A robot's upper arm is an aluminium tube between two joint housings. This sleeve covers the tube and gives the arm its outside.

Datum: shoulder axis, x along the arm; the elbow axis is at x 264.
- Tube: 30 mm wide and 40 mm high; it carries all bending.
- The joint housings end at x 48 and 216, each 52 mm wide and 48 mm high there.
- At each end a 4 mm lead enters the tube through a slot in its left side, 14 mm high and ending 62 mm from the joint axis. It needs room beside the tube.
- A 3.2 mm camera lead runs along the top at y −12. A stick-on clip, 16 x 14 mm, holds it at x 88, with the lead's centre 4 mm above the sleeve; beyond the clip it must not wander sideways.
- Every gram loads the shoulder drive.
- Loads: handling and knocks only.

Since the tube takes the bending, the sleeve can be as thin as handling allows. It is 167.8 mm long, which leaves 0.1 mm to each housing, and slides onto the tube with 0.15 mm play a side for glue.

Most of its length is 40 x 46 mm. Toward both ends it flares to the housings' 52 x 48 mm, so the outside runs through without a step. The flanks are thinned to 2.5 mm from inside over the middle 35 mm of height, and the flares therefore leave the room that the lead needs at each slot. Ledges above and below still guide the tube.

Triangular windows on a 16 mm grid, with 1.7 mm ribs, take more weight out of the flanks. On top, two ribs 6 mm high and 5 mm apart keep the camera lead in line. The clip holds the lead's underside 2.4 mm above the sleeve, so it would pass 0.4 mm over ribs of 2 mm and could wander; at 6 mm they reach just past the lead's top at 5.6 mm. They end at x 172, where the lead turns off to the elbow's right side; carried on to the flare, they would stand in its way. A flared, hollowed lattice suits nylon powder printing, which needs no supports inside it.

CAD program (build123d, mm):

```python
"""Upper arm."""

import functools
import math
from build123d import *

UPPER_ARM = 264
FIT, LEAD = 0.15, 0.5                       # play a side on printed seats; lead-in chamfer
KNUCKLE_L, KNUCKLE_HALF, KNUCKLE_END_HALF = 48, 24.5, 26
TUBE_W = 30
TUBE_H = 40
LINK_HALF_W, LINK_HALF_H, FLARE = 20, 23, 30
CELL, RIB, LATTICE_T = 16, 1.7, 2.5                        # side of the lattice's triangles; width of its ribs
UPPER_CLIP = (88, -12)
GUIDE_H, GUIDE_END = 6, 172                 # the ribs reach past the camera lead's top at 5.6, and end where it turns off to the side


def flank(y):
    """The plane of a side view (x, z); it extrudes toward -y."""
    return Plane.XZ.offset(-y)


def block(x0, x1, y0, y1, z0, z1, mode=Mode.ADD):
    with Locations((min(x0, x1), min(y0, y1), min(z0, z1))):
        Box(abs(x1 - x0), abs(y1 - y0), abs(z1 - z0), align=Align.MIN, mode=mode)


def outline(points, radius=0):
    """A closed polygon; with a radius, its corners are rounded."""
    turn = sum(a[0] * b[1] - b[0] * a[1] for a, b in zip(points, [*points[1:], points[0]]))
    with BuildSketch() as s:
        Polygon(*(points if turn > 0 else points[::-1]), align=None)
        if radius:
            fillet(s.vertices(), radius)
    return s.sketch


def prism(sketch, plane, amount, mode=Mode.ADD):
    return extrude(plane * sketch, amount, dir=plane.z_dir, mode=mode)


def lattice(region, x0, bands, y0=0):
    """The triangular windows that fall in a region."""
    pitch = CELL * math.sqrt(3) / 2
    with BuildSketch() as s:
        for band in range(bands):
            for k in range(-3, 4):
                back = (band + k) % 2
                with Locations((x0 + pitch * (band + (2 if back else 1) / 3), y0 + k * CELL / 2)):
                    RegularPolygon(pitch / 3 - RIB / 2, 3, major_radius=False, rotation=180 * back)
        add(region, mode=Mode.INTERSECT)
    return Sketch([f for f in s.faces() if f.area > 8])


def link_section(x, half_w, half_h, z=0):
    with BuildSketch(Plane.YZ.offset(x)) as s:
        with Locations((0, z)):
            Rectangle(2 * half_w, 2 * half_h)
        chamfer(s.vertices(), 1.5)
    return s.sketch


def tube_room(x0, x1, z=0):
    block(x0, x1, -TUBE_W / 2 - FIT, TUBE_W / 2 + FIT, z - TUBE_H / 2 - FIT, z + TUBE_H / 2 + FIT, Mode.SUBTRACT)


def lattice_room(rows, z=0):
    """Thins a sleeve's flanks from inside, between the ledges that guide the tube."""
    edge = [(x, half_w - LATTICE_T) for x, half_w, _ in rows]
    prism(outline(edge + [(x, -y) for x, y in edge[::-1]]), Plane.XY.offset(z - 17.5), 35, Mode.SUBTRACT)


@functools.cache
def make_upper_arm():
    """The lattice sleeve between shoulder and elbow."""
    x0, x1, end_h = KNUCKLE_L + 0.1, UPPER_ARM - KNUCKLE_L - 0.1, KNUCKLE_HALF - 0.5
    rows = [(x0, KNUCKLE_END_HALF, end_h), (x0 + FLARE - 5, LINK_HALF_W, LINK_HALF_H), (x1 - FLARE, LINK_HALF_W, LINK_HALF_H), (x1, KNUCKLE_END_HALF, end_h)]
    with BuildPart() as p:
        loft([link_section(*row) for row in rows], ruled=True)
        for k in (-1, 1):                                                                # ribs that guide the camera lead
            block(UPPER_CLIP[0] + 12, GUIDE_END, UPPER_CLIP[1] + k * 2.5, UPPER_CLIP[1] + k * 4, LINK_HALF_H - 1, LINK_HALF_H + GUIDE_H)
        tube_room(x0, x1)
        for face in (p.faces().sort_by(Axis.X)[0], p.faces().sort_by(Axis.X)[-1]):
            chamfer(face.inner_wires()[0].edges(), LEAD)
        region = outline([(x0 + 2, -19.5), (x1 - 2, -19.5), (x1 - 2, 19.5), (x0 + 2, 19.5)])
        prism(lattice(region, KNUCKLE_L + 1, 12), flank(30), 60, Mode.SUBTRACT)
        lattice_room(rows)
    return p.part


result = make_upper_arm()
```
